A cover is needed for the open end of a robot joint's barrel, to be pulled off by hand in class and pushed back many times. The barrel is Ø90 outside and Ø84 inside. Taking the barrel's axis at its highest rim as datum, and X towards the arm's tube, the rim is level beyond X = 29 mm, then slopes down 33 mm to X = -36 mm, with bends of 20 mm radius. Three pockets in the bore, 1 mm deep, 9° wide and 4.5 mm high, lie at 0 and ±105°, their upper edges 12.9 mm below the local rim. Openings 12 x 5.5 mm at ±54°, centred 22.5 mm below the datum, and one 15 x 5.5 mm at 180°, centred 46.5 mm below it, must stay clear. A 5 mm wire bundle leaves over the rim at 128°, tied to a post 6.8 mm wide that stands 3.7 mm into the bore. Inside, plugs rise 3.6 mm above the datum from X = 16 mm outwards. Four go on each arm, so 400 a year, indoors.

The plugs need height on the tube's side only, so the top slants 12° and falls away from the tube. It clears the worst plug corner by about 1 mm and keeps the rest low. That slanted face, 2.4 mm thick, is also the flat that lies on the printer's bed. Filament printing in PETG needs no tool, and the plastic bends enough for a snap.

A skirt up to 20 mm deep follows the sloping rim. At Ø83.5 it has 0.25 mm of room all round, and its 1.8 mm wall can give as the barbs pass. Three barbs reach 0.6 mm beyond the barrel's bore. Their backs slope 30°, so a straight pull releases them, and a 0.9 mm chamfer on the skirt leads it in.

The skirt is cut away over the two openings at ±54°, and ends 2.75 mm above the third. At 128° a notch 10 mm wide runs open to the skirt's edge, so the cap lifts off with the wires still in place. The outer edge has a 7.5 mm chamfer.

The model, in FreeCAD:

```python
"""Cap."""

import math

import FreeCAD as App
import Part
from FreeCAD import Vector

BARREL_D = 90
BARREL_WALL = 3
BARREL_R, BORE_R = BARREL_D / 2, BARREL_D / 2 - BARREL_WALL
SLOTS = ((54, 22.5, 12), (-54, 22.5, 12), (180, 46.5, 15))  # angle, drop below the highest rim, width
SLOT_H = 5.5
PRINT_PLAY = 0.5  # on the diameter, where a print slides over another piece
CAP_RISE, CAP_SLANT, CAP_CHAMFER = 3.5, 12, 7.5
RIM_HIGH_X, RIM_LOW_X, RIM_DROP, RIM_BEND = 29, -36, 33, 20
NOTCH_ANGLE, NOTCH_W, NOTCH_H = 128, 10, 10
CAP_T, LIP_T, LIP_H, LIP_DROP = 2.4, 1.8, 20, 41
BARB_ANGLES, BARB_ARC, BARB_DROP, BARB_L, BARB = (0, 105, -105), 8, 13, 4.4, 0.6
BARB_BACK, LEAD_IN = 30, 0.9  # degrees, so that a hand pulls a cap off; chamfer on the skirt
LIP_R = BORE_R - PRINT_PLAY / 2
CAP_BORE_R = LIP_R - LIP_T

ORIGIN, Z_AXIS = Vector(0, 0, 0), Vector(0, 0, 1)


def rim_level(angle):
    """How far the rim lies below its highest, at that angle from the tube."""
    share = (RIM_HIGH_X - BORE_R * math.cos(math.radians(angle))) / (RIM_HIGH_X - RIM_LOW_X)
    return -RIM_DROP * min(max(share, 0), 1)


def above_rim(z):
    """All that lies above the parting of barrel and cap."""
    reach = BARREL_R + 1
    corners = [(reach, z + 30), (-reach, z + 30), (-reach, z - RIM_DROP), (RIM_LOW_X, z - RIM_DROP),
               (RIM_HIGH_X, z), (reach, z)]
    points = [Vector(x, -reach, height) for x, height in corners]
    block = Part.Face(Part.makePolygon(points + points[:1])).extrude(Vector(0, 2 * reach, 0))
    bends = [e for e in block.Edges
             if e.BoundBox.YLength > reach and RIM_LOW_X - 1 < e.CenterOfMass.x < RIM_HIGH_X + 1]
    return block.makeFillet(RIM_BEND, bends)


def barb_sector(corners, angle, arc):
    """A barb with that section, its arc centred on the angle."""
    points = [Vector(r, 0, z) for r, z in corners]
    face = Part.Face(Part.makePolygon(points + points[:1]))
    return face.revolve(ORIGIN, Z_AXIS, arc).rotated(ORIGIN, Z_AXIS, angle - arc / 2)


CAP_FACE = App.Placement(Vector(0, 0, CAP_RISE), App.Rotation(Vector(0, 1, 0), -CAP_SLANT))


def slanted_drum(radius, below_face, edge):
    size = 4 * RIM_DROP
    drum = Part.makeCylinder(radius, size, Vector(0, 0, -size / 2))
    above = Part.makeBox(size, size, size, Vector(-size / 2, -size / 2, -below_face))
    drum = drum.cut(above.transformed(CAP_FACE.toMatrix()))
    return drum.makeChamfer(edge, [e for e in drum.Edges if type(e.Curve) == Part.Ellipse])


def cap_body(notches):
    cap = slanted_drum(BARREL_R, 0, CAP_CHAMFER).common(above_rim(0))

    # the seam of the skirt's cylinder falls in the notch
    skirt = Part.makeCylinder(LIP_R, 2 * LIP_DROP, Vector(0, 0, -LIP_DROP)).rotated(ORIGIN, Z_AXIS, notches[0])
    skirt = skirt.common(above_rim(-LIP_H))
    lower_edges = [e for e in skirt.Edges if type(e.Curve) != Part.Line and e.CenterOfMass.z < 0]
    skirt = skirt.makeChamfer(LEAD_IN, lower_edges)
    skirt = skirt.cut(above_rim(0.5))
    cap = cap.fuse(skirt)

    for angle in BARB_ANGLES:
        z = rim_level(angle) - BARB_DROP
        root, tip, back = BORE_R - BARB, BORE_R + BARB, BARB / math.tan(math.radians(BARB_BACK))
        barb = [(root, z + back), (tip, z - back), (tip, z - back - 0.4), (root, z - BARB_L)]
        cap = cap.fuse(barb_sector(barb, angle, BARB_ARC))
    cap = cap.removeSplitter()

    cap = cap.cut(slanted_drum(CAP_BORE_R, CAP_T, CAP_CHAMFER - 3.5))

    for angle, drop, width in SLOTS[:2]:  # the skirt leaves these slots open
        length, breadth, height = 2 * BARREL_WALL, width + 2, SLOT_H + 3
        slot = Part.makeBox(length, breadth, height, Vector(BORE_R - length / 2, -breadth / 2, -drop - height / 2))
        cap = cap.cut(slot.rotated(ORIGIN, Z_AXIS, angle))

    for angle in notches:
        half = NOTCH_W / 2
        top = rim_level(angle) + NOTCH_H
        bottom = rim_level(angle) - LIP_H - NOTCH_H
        left, right = Vector(0, -half, top - half), Vector(0, half, top - half)
        low_left, low_right = Vector(0, -half, bottom), Vector(0, half, bottom)
        outline = Part.Wire([
            Part.LineSegment(low_left, left).toShape(),
            Part.Arc(left, Vector(0, 0, top), right).toShape(),
            Part.LineSegment(right, low_right).toShape(),
            Part.LineSegment(low_right, low_left).toShape(),
        ])
        notch = Part.Face(outline).extrude(Vector(BARREL_R + 1, 0, 0))
        cap = cap.cut(notch.rotated(ORIGIN, Z_AXIS, angle))
    return cap


def squared_cap(notches):
    """A cap with its slanted face up at z = 0 and the rest below; it is turned over onto the printer's bed.
    The origin is on the barrel's axis, 3.5 mm above the brief's datum, and that axis leans 12 degrees from Z."""
    return cap_body(notches).transformed(CAP_FACE.inverse().toMatrix())


result = squared_cap([NOTCH_ANGLE])
Part.show(result)
```
